A gearmotor drives a roller deck by chain from below. This part holds it between two of the deck's cross tubes.

- Datum: the output shaft's axis, at the motor's flange face.
- The cross tubes' inner faces are 170.5 mm either side. They are 30 mm high, with mid-height 110 mm above the axis.
- The flange is 160 mm across, with four M8 threads on a 130 mm circle, at 45° to the upright. A 30 mm shaft shoulder stands in front of it, and the sprocket begins 10 mm from the flange.
- The chain must be tightened over 12 mm, upright.
- At stall it pulls upward with 2.8 kN, 32 mm in front of the flange. The 20 kg motor has its centre of gravity 200 mm behind.
- A chain housing, 240 mm wide with its floor 72 mm below the axis, closes against the front face.
- 120 a year.

The sprocket leaves 10 mm in front of the flange. An 8 mm plate uses most of it and keeps 2 mm free.

Chain and motor weight tilt the plate the same way: 2.8 kN x 32 mm plus 200 N x 200 mm is about 130 Nm, half at each cross tube. There the plate is only as high as the tube, 30 mm, and twists at about 120 MPa. S235 yields in shear at 136, so a stalled chain leaves little margin. Running loads are far lower.

Below the tubes the plate narrows to 256 mm and ends 80 mm under the axis. This backs the whole flange at mid-travel and leaves an 8 mm border round the housing for its weld.

All holes are upright slots with 12 mm of travel: four 9 mm wide for the screws and one 50 mm wide round the shaft. A laser cuts them with the outline, and no machining follows.

The part in FreeCAD (millimetres):

```python
"""Motor plate."""

import math
import FreeCAD as App
import Part
from FreeCAD import Vector

Y = Vector(0, 1, 0)
CLEAR = {3: 3.2, 4: 4.5, 5: 5.5, 6: 6.6, 8: 9, 10: 11, 12: 13.5}
DRIVE_PCD = 130
CHAIN_PITCH = 15.875
ROLLER_Z = 550
ROLLER_PITCH = 12 * CHAIN_PITCH
DECK_TIE = (40, 30, 2)
DECK_TIE_Z = 477
DECK_MOTOR_Z = ROLLER_Z - math.sqrt((13 * CHAIN_PITCH) ** 2 - (ROLLER_PITCH / 2) ** 2)  # thirteen chain links from each of the two rollers above
MOTOR_PLATE_T = 8
CHAIN_TAKE_UP = 12
CASE_W = 240


def sin(degrees):
    return math.sin(math.radians(degrees))


def cos(degrees):
    return math.cos(math.radians(degrees))


def outline(thickness, *corners):
    """A polygon; a third number rounds that corner."""
    points = [Vector(corner[0], 0, corner[1]) for corner in corners]
    solid = Part.Face(Part.makePolygon(points + points[:1])).extrude(Y * thickness)
    for x, z, radius in (corner for corner in corners if len(corner) == 3):
        middle = Vector(x, thickness / 2, z)
        edges = [e for e in solid.Edges if e.CenterOfMass.distanceToPoint(middle) < 0.001]
        solid = solid.makeFillet(radius, edges)
    return solid


def slot(x, z, separation, width):
    """An upright slot through the plate."""
    r = width / 2
    low, top = (z + end for end in pair(separation))
    a, b = Vector(x + r, 0, low), Vector(x + r, 0, top)
    c, d = Vector(x - r, 0, top), Vector(x - r, 0, low)
    wire = Part.Wire([
        Part.LineSegment(a, b).toShape(),
        Part.Arc(b, Vector(x, 0, top + r), c).toShape(),
        Part.LineSegment(c, d).toShape(),
        Part.Arc(d, Vector(x, 0, low - r), a).toShape(),
    ])
    return Part.Face(wire).extrude(Y * MOTOR_PLATE_T)


def pair(pitch):
    return (-pitch / 2, pitch / 2)


def grid(pitch_x, pitch_y):
    return [(x, y) for x in pair(pitch_x) for y in pair(pitch_y)]


def bolt_circle(diameter):
    return grid(diameter * cos(45), diameter * sin(45))


side = ROLLER_PITCH - DECK_TIE[0] / 2
low, top = (DECK_TIE_Z - DECK_MOTOR_Z + z for z in pair(DECK_TIE[1]))
plate = outline(MOTOR_PLATE_T, (-CASE_W / 2 - 8, -80, 10), (CASE_W / 2 + 8, -80, 10), (side, low), (side, top), (-side, top), (-side, low))
plate = plate.cut(slot(0, 0, CHAIN_TAKE_UP, 50))
for x, z in bolt_circle(DRIVE_PCD):
    plate = plate.cut(slot(x, z, CHAIN_TAKE_UP, CLEAR[8]))

result = plate
Part.show(result)
```
